- Four of these bolt a wafer pod's door into its frame; 200,000 are needed a year.
- Datum: the cam's axis; v runs outward along the arm, which is described latched.
- Cam: a 3 mm thick disc, 0.2 mm under the arm, with a slot 4.2 mm wide. The slot drives the arm at v 27 and draws it inward by 9 mm.
- Guides: two fixed 4 mm posts at v 66 and 128. Seats and collars leave 3.3 mm of height.
- Door edge: at v 153.5, with a window 28.4 mm wide.
- Frame wall: from v 154.3 to 158, with a window 32 x 5 mm, whose upper side is level with the arm's top face (up is away from the cam). The arm must pass it when latched and clear the door's edge when drawn in.
- Load: the frame holds the tip against 50 N, across the arm's travel. The arm should also pull the door home by over 1 mm.
- No grease, and hardly any wear dust. Dried at 70 °C.

The arm slides dry on posts, cam and frame, so wear decides the material: conductive PEEK, injection moulded as a flat plate 3 mm thick.

The tip ends at v 161.5 and withdraws to 152.5, 1 mm inside the door's edge. It is 28 mm wide. The 50 N acts at most 3.5 mm beyond the door's edge before the ramp starts, so the bending stress is 50 × 3.5 / 42 = 4 MPa.

The ramp falls 1.7 mm over the last 4.5 mm. It catches a door that stands slightly out and draws it in; the flat behind it then carries the load.

Two slots, 4.2 mm wide, run on the posts. They allow 0.8 mm more than the stroke at each end, so the cam's slot stops the movement and the posts don't. A 4 mm pin, 3.2 mm long, reaches down through the cam. The middle is 34 mm wide, with three triangular windows.

CAD program (OpenSCAD, mm):

```openscad
// Latch arm. Drawn latched, with the cam's axis at its origin.

$fn = 96;

PLATE = 3;  // thickness of the arm, and of the cam under it
PLAY = 0.2;
CAM_OUT = 27;
CAM_IN = 18;
STROKE = CAM_OUT - CAM_IN;
TIP_V = 161.5;
TIP_W = 28;
RAMP = [4.5, 1.7];  // along the top, down the tip
ARM_EDGE = [[4.5, CAM_OUT], [17, 62], [17, 130], [TIP_W / 2, 140], [TIP_W / 2, TIP_V]];
ARM_WINDOWS = [
    [[0, 37], [7, 53], [-7, 53]],
    [[-12, 80], [9, 80], [-12, 110]],
    [[12, 85], [12, 116], [-9, 116]]
];
POST_D = 4;
POST_V = [66, 128];
OVERRUN = 0.8;
eps = 0.01;

// A half outline and its mirror image, as one loop.
function both(points) = concat(
    points,
    [for (i = [len(points) - 1 : -1 : 0]) [-points[i][0], points[i][1]]]
);

// A slot along y, centred, with its end arcs' centres `travel` apart.
module slot(travel, d) {
    hull()
        for (y = [-travel / 2, travel / 2])
            translate([0, y]) circle(d = d);
}

module outline() {
    difference() {
        union() {
            polygon(both(ARM_EDGE));
            translate([0, CAM_OUT]) circle(ARM_EDGE[0][0]);
        }
        for (window = ARM_WINDOWS)
            polygon(window);
        for (v = POST_V)
            translate([0, v + STROKE / 2])
                slot(STROKE + 2 * OVERRUN, POST_D + PLAY);
    }
}

// draws the door home
module ramp_cut() {
    rotate([90, 0, 90])
        linear_extrude(TIP_W + 2, center = true)
            polygon([
                [TIP_V - RAMP[0], PLATE],
                [TIP_V, PLATE - RAMP[1]],
                [TIP_V + eps, PLATE - RAMP[1]],
                [TIP_V + eps, PLATE + eps],
                [TIP_V - RAMP[0], PLATE + eps]
            ]);
}

union() {
    difference() {
        linear_extrude(PLATE) outline();
        ramp_cut();
    }
    translate([0, CAM_OUT, -(PLATE + PLAY)])
        cylinder(d = POST_D, h = PLATE + PLAY + eps);
}
```
